This piece closes a toy drone's hub from below and hangs its body on it. Zero is the hub's rim plane on the centreline; up is positive; bearings are from one arm.
- Hub: 55.4 mm across, 0.9 mm walls, four 1.4 mm screws at radius 22.8 on the diagonals.
- Column below: top face at -1, bore 22.2 mm, four 1.4 mm screws at radius 14.8 on the diagonals, a 1.6 mm dowel at radius 12.1, bearing 270. Its leads come up inside, among them two 1.6 mm supply leads at radius 10.4, bearing 45.
- Four folded arms, 17 mm wide, stop against it at radius 23.4.
- Two 0.8 mm leads per arm rise on its middle line, outside radius 18.
- Four spring leaves have their lower edges at 0.2 and must stay in.
- A button must be stopped at 7.0, at radius 15, through 3 mm holes in a circuit board at bearings 28, 118, 208 and 332.
- Under that board hang a motor socket and plug on each arm's line, 8 mm wide, from radius 7.8 to 16.2 and down to 1.8, and four 2.7 mm screw heads at radius 18.4 on the diagonals, down to 2.1. Two more sockets with their plugs hang right through this piece, within radius 5.5 and down to -1.65.
- Load: 1.0 N·m between hub and column.
- 100,000 a year.

A flat plate fills the 1 mm between hub and column, but 1 mm of ABS alone is too limp for 1.0 N·m. The load runs from the column's screws to the hub's screws along the diagonals, so each diagonal gets a spoke of two ribs, 1.2 mm thick and 2.4 mm high. Four ties, 1.5 mm high, join the spokes round the middle.

Everything else grows from the same plate in one two-plate mould without slides. Its cut-back edges at radius 23.4 are the folded arms' stops. Openings 7 mm wide let the motor leads in, and the plate beside them keeps the leaves from dropping out. Four 2.2 mm posts rise through the board to stop the button; their uneven bearings also let the frame meet the board one way only.

Short lips locate the hub's walls. Below, a 22 mm spigot centres the column, and the dowel's hole sets its direction.

The model, in CadQuery:

```python
"""Hub frame. Heights are from the arms' hinge axes, so the hub's rim plane is at -2.9."""

import math
import cadquery as cq

BALL_R = 50
HINGE_R = 25
FRONT = 225
WALL = 0.9
RIB_T = 1.2
RIB_DRAFT = 0.6
PLAY = 0.1
LONG_SCREW = 5
PILOT_D = 1.1
CLEAR_D = 1.6
BOSS_D = 3.2
HUB_HALF, HUB_WAIST, WAIST_R = 27.7, 24.9, 27.4
HUB_FLOOR = -2.9
CHEEK_Y = 8.65
HUB_SCREW_R = 22.8
CAP_SEAT = 5.6
CAP_STOP, CAP_POST_D, CAP_POST_R = 0.6, 2.2, 15  # after 0.6 of travel the button, here called the cap, lands on four posts of the frame
CAP_POST_BEARINGS = (28, 118, 208, 332)  # uneven, so that the frame meets the board one way only
FRAME_T, FRAME_OPENING_D, FRAME_OPENING_W, FRAME_LIP_L = 1, 19.8, 16, 8.4
SPOKE_FROM, SPOKE_Y, SPOKE_H = 12.8, 2.9, 2.4
TIE_X, TIE_L, TIE_W, TIE_H = 12.6, 17, 2, 1.5
WIRE_GAP_FROM = 18
HEEL_DROP = 1.6
LOBE_Y = 3.1
SUPPLY_PAD_X, SUPPLY_PITCH = -10.4, 2.8
COLUMN_TOP_R = 12
EAR_SCREW_R = 14.8
DOWEL_D, DOWEL_R, DOWEL_BEARING = 1.6, 12.1, 45  # turns the column to the front of the frame


def polar(radius, angle):
    return radius * math.cos(math.radians(angle)), radius * math.sin(math.radians(angle))


def tan(angle):
    return math.tan(math.radians(angle))


def peg(d, z0, z1, at=(0, 0)):
    """A round boss or core pin of diameter d at z0, which narrows toward z1."""
    height = z1 - z0
    return cq.Workplane(obj=cq.Solid.makeCone(d / 2, d / 2 - height * tan(RIB_DRAFT), height, cq.Vector(*at, z0)))


def rib(length, width, z0, z1, at=(0, 0)):
    """A block of that length and width at z0, which narrows toward z1."""
    less = 2 * (z1 - z0) * tan(RIB_DRAFT)
    return (
        cq.Workplane("XY", origin=(*at, z0))
        .rect(length, width)
        .workplane(offset=z1 - z0)
        .rect(length - less, width - less)
        .loft(ruled=True)
    )


def pilot(z0, depth, at=(0, 0)):
    """The hole for a tapping screw that enters at z0 and goes up, with its lead-in."""
    lead = (CLEAR_D - PILOT_D) / 2
    cone = cq.Solid.makeCone(CLEAR_D / 2, PILOT_D / 2, lead, cq.Vector(*at, z0))
    return peg(PILOT_D, z0, z0 + depth, at).union(cq.Workplane(obj=cone))


def around(shape, angles=(0, 90, 180, 270)):
    turned = [shape.val().rotate(cq.Vector(0, 0, 0), cq.Vector(0, 0, 1), angle) for angle in angles]
    return cq.Workplane(obj=cq.Compound.makeCompound(turned))


DIAGONALS = (45, 135, 225, 315)


def hub_plate(z0, height, inset=0.0):
    return (
        cq.Workplane("XY", origin=(0, 0, z0))
        .rect(2 * (HUB_HALF - inset), 2 * (HUB_HALF - inset))
        .extrude(height)
        .cut(
            cq.Workplane("XY", origin=(0, 0, z0))
            .polarArray(HUB_WAIST + WAIST_R, 45, 360, 4)
            .circle(WAIST_R + inset)
            .extrude(height)
        )
    )


def make_hub_frame():
    """Closes the hub, shuts the spring leaves in and carries the column. Its edges stop the folded arms, and its posts the button."""
    under = HUB_FLOOR - FRAME_T
    base = cq.Workplane("XY", origin=(0, 0, under))
    heels = (
        base.polarArray(HINGE_R - HEEL_DROP + HINGE_R / 2, 0, 360, 4)
        .rect(HINGE_R, 2 * CHEEK_Y)
        .extrude(FRAME_T)
    )
    wire_gap = (
        cq.Workplane("XY", origin=(WIRE_GAP_FROM + HINGE_R / 2, 0, under))
        .rect(HINGE_R, 2 * (LOBE_Y + 4 * PLAY))
        .extrude(FRAME_T)
        .edges("|Z")
        .fillet(WALL)
    )
    frame = hub_plate(under, FRAME_T).cut(heels).cut(around(wire_gap))

    # Lips that locate the hub shell
    lip_zones = (
        cq.Workplane("XY", origin=(0, 0, HUB_FLOOR))
        .polarArray(HUB_SCREW_R, 45, 360, 4)
        .rect(2 * BOSS_D, FRAME_LIP_L)
        .extrude(WALL)
    )
    screw_bosses = (
        cq.Workplane("XY", origin=(0, 0, HUB_FLOOR))
        .polarArray(HUB_SCREW_R, 45, 360, 4)
        .circle(BOSS_D / 2 + 3 * PLAY)
        .extrude(WALL)
    )
    lips = (
        hub_plate(HUB_FLOOR, WALL, WALL + PLAY)
        .cut(hub_plate(HUB_FLOOR, WALL, 2 * WALL + PLAY))
        .intersect(lip_zones)
        .cut(screw_bosses)
    )
    frame = frame.union(lips)

    # Two ribs on each spoke, from the column to the hub's screw, ties between the spokes, and the posts that rise through the board
    spoke = rib(HUB_SCREW_R - SPOKE_FROM, RIB_T, HUB_FLOOR, HUB_FLOOR + SPOKE_H, ((HUB_SCREW_R + SPOKE_FROM) / 2, SPOKE_Y))
    tie = rib(TIE_W, TIE_L, HUB_FLOOR, HUB_FLOOR + TIE_H, (TIE_X, 0))
    post = peg(CAP_POST_D, HUB_FLOOR, CAP_SEAT - WALL - CAP_STOP, (CAP_POST_R, 0))
    frame = (
        frame.union(around(spoke, DIAGONALS))
        .union(around(spoke.mirror("XZ"), DIAGONALS))
        .union(around(tie))
        .union(around(post, CAP_POST_BEARINGS))
    )

    # Spigot and dowel hole for the column, and the opening for the leads
    spigot = (
        cq.Workplane("XY", origin=(0, 0, under))
        .circle(COLUMN_TOP_R - WALL - PLAY)
        .circle(COLUMN_TOP_R - 2 * WALL - PLAY)
        .extrude(-WALL)
    )
    opening = (
        cq.Workplane("XY", origin=(0, 0, under))
        .circle(FRAME_OPENING_D / 2)
        .extrude(FRAME_T)
        .intersect(
            cq.Workplane("XY", origin=(0, 0, under))
            .rect(2 * FRAME_OPENING_D, FRAME_OPENING_W)
            .extrude(FRAME_T)
            .rotate((0, 0, 0), (0, 0, 1), FRONT)
        )
    )
    frame = frame.union(spigot).cut(opening)
    dowel = polar(DOWEL_R, FRONT + DOWEL_BEARING)
    frame = frame.union(peg(DOWEL_D + 2 * (PLAY + WALL), HUB_FLOOR, HUB_FLOOR + TIE_H, dowel))
    frame = frame.cut(peg(DOWEL_D + 2 * PLAY, under, HUB_FLOOR + 2 * PLAY, dowel))
    supply_gap = (
        cq.Workplane("XY")
        .box(RIB_T - SUPPLY_PAD_X, 2 * SUPPLY_PITCH, 2 * BALL_R)
        .translate(((SUPPLY_PAD_X - RIB_T) / 2, 0, 0))
        .rotate((0, 0, 0), (0, 0, 1), FRONT)
    )
    frame = frame.cut(supply_gap)
    boss = rib(BOSS_D, 2 * SPOKE_Y, HUB_FLOOR, HUB_FLOOR + SPOKE_H, (EAR_SCREW_R, 0))
    frame = frame.union(around(boss, DIAGONALS))
    frame = frame.cut(around(pilot(under, LONG_SCREW, (EAR_SCREW_R, 0)), DIAGONALS))
    hub_screws = (
        cq.Workplane("XY")
        .polarArray(HUB_SCREW_R, 45, 360, 4)
        .circle(CLEAR_D / 2)
        .extrude(BALL_R, both=True)
    )
    return frame.cut(hub_screws)


result = make_hub_frame()
```
